Heights are from the top of the servo's case.
- The wheel of a servo's second reduction stage, about 4.25:1.
- Driver: 12 teeth, module 0.3, 20°, shift +0.4, at 9.45 mm centres.
- Its teeth must stay between 3.0 and 4.7 mm, since other gears turn just below and above.
- A fixed hood, 6.7 mm across, stands inside it up to 4.4 mm, with its centre 0.45 mm off the wheel's axis. On it stands a boss on the wheel's axis, 4.4 mm across, up to 6.7 mm.
- Above the boss it carries an 11-tooth hardened pinion: module 0.4, shift +0.4, tips turned to 4.325 mm from 6.7 to 8.6 mm.
- The next wheel turns above 8.9 mm.
- Torque up to 0.43 N m, about 1,240 rpm.
- 10,000 a year.

The teeth have to run low and the pinion sits high, with a fixed hood between them, so the wheel becomes a cup. The hood reaches 3.8 mm from the wheel's axis (3.35 + 0.45). A bore of 8 mm clears it by 0.2 mm, and the cup's wall is 0.8 mm.

Fifty-one teeth of module 0.3 give 4.25:1. Their face is 1.1 mm, which leaves 0.3 mm to the gears below and above.

The bore is 3.6 mm deep and leaves a hub of 1.7 mm. The hub is drilled 3.8 mm and broached to 4.3 mm for the pinion's teeth. At 0.43 N m they press on it with 45 MPa.

The cup is turned from both ends from 16MnCr5, then broached and hobbed. Only the teeth are case-hardened. The hub stays soft, so that it yields a little in the press and doesn't crack.

CAD program (FreeCAD, mm):

```python
"""Second wheel; z = 0 is its underside, 3.3 mm above the top of the servo's case."""

import math
import FreeCAD as App
import Part
from FreeCAD import Vector


class Teeth:
    def __init__(self, module, count, shift, backlash, angle=20):
        self.module = module
        self.count = count
        self.shift = shift
        self.backlash = backlash
        self.angle = angle


SECOND_WHEEL = Teeth(0.3, 51, -0.4, 0.05)
SECOND_PINION = Teeth(0.4, 11, 0.4, 0.015)
SECOND_FACE = 1.1
SECOND_H = 5.3
SECOND_SPIGOT = 4.3
FLANK_PLAY = 0.01
ROOT_PLAY = 0.1
CUP_D, CUP_BORE, CUP_DEPTH = 9.6, 8, 3.6


def tip_d(teeth):
    return teeth.module * (teeth.count + 2 + 2 * teeth.shift)


def root_d(teeth):
    return teeth.module * (teeth.count - 2.5 + 2 * teeth.shift)


def toothed(teeth, z=0, outside=None):
    """An involute outline at height z with one tooth on +x; outside cuts the tips down."""
    angle = math.radians(teeth.angle)
    base = teeth.module * teeth.count / 2 * math.cos(angle)
    root, tip = root_d(teeth) / 2, (outside or tip_d(teeth)) / 2
    thickness = math.pi / 2 + 2 * teeth.shift * math.tan(angle) - teeth.backlash / teeth.module

    def flank_point(r, turn, side):
        roll = math.acos(min(base / r, 1))
        a = turn + side * (thickness / teeth.count + math.tan(angle) - angle - math.tan(roll) + roll)
        return Vector(r * math.cos(a), r * math.sin(a), z)

    def flank(radii, turn, side):
        curve = Part.BSplineCurve()
        curve.interpolate([flank_point(r, turn, side) for r in radii])
        return curve.toShape()

    foot = root + teeth.module / 4
    start, pitch, edges = max(base, foot), math.tau / teeth.count, []
    radii = [start + (tip - start) * (k / 4) ** 1.5 for k in range(5)]
    for turn in (k * pitch for k in range(teeth.count)):
        if foot < base:
            edges.append(Part.LineSegment(flank_point(foot, turn, -1), flank_point(base, turn, -1)).toShape())
        edges.append(flank(radii, turn, -1))
        edges.append(Part.Arc(flank_point(tip, turn, -1), flank_point(tip, turn, 0), flank_point(tip, turn, 1)).toShape())
        edges.append(flank(radii[::-1], turn, 1))
        if foot < base:
            edges.append(Part.LineSegment(flank_point(base, turn, 1), flank_point(foot, turn, 1)).toShape())
        edges.append(Part.Arc(flank_point(foot, turn, 1), flank_point(root, turn + pitch / 2, 0), flank_point(foot, turn + pitch, -1)).toShape())
    return Part.Face(Part.Wire(edges))


def hub_drill(mate):
    """The stock drill that clears a pinion's roots."""
    return round(20 * (root_d(mate) + ROOT_PLAY)) / 20


def hub_splines(mate, spigot_d):
    """What the broach cuts: the pinion's turned-down teeth, with play at the flanks."""
    broach = Teeth(mate.module, mate.count, mate.shift, mate.backlash - FLANK_PLAY, mate.angle)
    return toothed(broach, 0, spigot_d)


gear = toothed(SECOND_WHEEL).extrude(Vector(0, 0, SECOND_FACE))
gear = gear.fuse(Part.makeCylinder(CUP_D / 2, SECOND_H)).removeSplitter()
gear = gear.cut(Part.makeCylinder(CUP_BORE / 2, CUP_DEPTH))
gear = gear.cut(Part.makeCylinder(hub_drill(SECOND_PINION) / 2, SECOND_H))
gear = gear.cut(hub_splines(SECOND_PINION, SECOND_SPIGOT).extrude(Vector(0, 0, SECOND_H)))

result = gear.removeSplitter()
Part.show(result)
```
